- Joins a drill gearmotor to the inside of a 3 mm sheet wall, with its chuck outside.
- Datum: spindle axis and the wall's inner face; outward is positive.
- Wall: 41 mm bore, six 5.5 mm holes on a 72 mm circle, the first at 30°. M5 screws come from outside and reach 9 mm past the inner face.
- Gearbox: flat face with a centring pilot 29.97 mm across and 6 mm long, and four M4 threads, 8 mm deep, on a 52 mm circle at 45°.
- The chuck turns with the spindle. Its rear ring, 34 mm across, starts 8 mm ahead of the gearbox face. Its 38 mm sleeve starts 21.5 mm ahead and belongs just outside the wall.
- Loads: 250 N across the axis at +58 mm; 8 N·m of twist.
- 5 a year, indoors.

The chuck's sleeve should start at +3.5 mm, just clear of the wall, so the gearbox face goes to −18 mm. The chuck's rear ring then turns inside the flange. I give it a 37 mm recess, 1.5 mm clear all round and 1 mm behind.

The piece is turned from 6061-T6. The 30 H7 register and the gearbox's seating face are cut in one chucking, so the gearbox sits square to its centring. A 40.7 mm pilot, 2.5 mm long, centres the flange in the wall without standing through it.

An 86 mm disc spreads the 14.5 N·m of overhang over the sheet. It is 10 mm thick, enough for the M5 screws' 9 mm. A 62 mm boss carries the gearbox. Its M4 screws go in from the wall side, with heads in 5 mm deep counterbores, so the wall closes over them. The 8 N·m of twist puts only 77 N on each.

The part in CadQuery (millimetres):

```python
"""Motor flange. Piloted in the wall; it carries the gearmotor in its register, and the wall covers the heads of the gearbox's screws."""

import math
import cadquery as cq

EDGE = 0.5
CLEAR = {3: 3.2, 4: 4.8, 5: 5.5, 6: 6.6}
FLANGE_PCD = 72
FLANGE_D, FLANGE_T = 86, 10
PILOT_D, PILOT_H = 40.7, 2.5
RECESS_D, RECESS_Z = 37, -11
BOSS_D, GEARBOX_Z, REGISTER_D = 62, -18, 30  # the register is H7 and centres the gearbox
GEARBOX_PCD, COUNTERBORE_D, COUNTERBORE_H = 52, 8, 5


def polar(radius, angle):
    return radius * math.cos(math.radians(angle)), radius * math.sin(math.radians(angle))


def ring_of(pcd, count, first):
    return [polar(pcd / 2, first + 360 * k / count) for k in range(count)]


FLANGE_HOLES = ring_of(FLANGE_PCD, 6, 30)
GEARBOX_HOLES = ring_of(GEARBOX_PCD, 4, 45)

FLANGE_OUTSIDE = [(PILOT_D / 2 - EDGE, PILOT_H), (PILOT_D / 2, PILOT_H - EDGE), (PILOT_D / 2, 0), (FLANGE_D / 2 - EDGE, 0), (FLANGE_D / 2, -EDGE),
                  (FLANGE_D / 2, -FLANGE_T + EDGE), (FLANGE_D / 2 - EDGE, -FLANGE_T), (BOSS_D / 2, -FLANGE_T),
                  (BOSS_D / 2, GEARBOX_Z + EDGE), (BOSS_D / 2 - EDGE, GEARBOX_Z)]
FLANGE_INSIDE = [(REGISTER_D / 2 + EDGE, GEARBOX_Z), (REGISTER_D / 2, GEARBOX_Z + EDGE), (REGISTER_D / 2, RECESS_Z),
                 (RECESS_D / 2, RECESS_Z), (RECESS_D / 2, PILOT_H - EDGE), (RECESS_D / 2 + EDGE, PILOT_H)]

flange = (
    cq.Workplane("XZ")
    .polyline(FLANGE_OUTSIDE + FLANGE_INSIDE)
    .close()
    .revolve(360, (0, 0, 0), (0, 1, 0))
    .copyWorkplane(cq.Workplane("XY"))
    .pushPoints(FLANGE_HOLES)
    .hole(5, FLANGE_T)
    .pushPoints(GEARBOX_HOLES)
    .cboreHole(CLEAR[4], COUNTERBORE_D, COUNTERBORE_H, -GEARBOX_Z)
)

result = flange
```
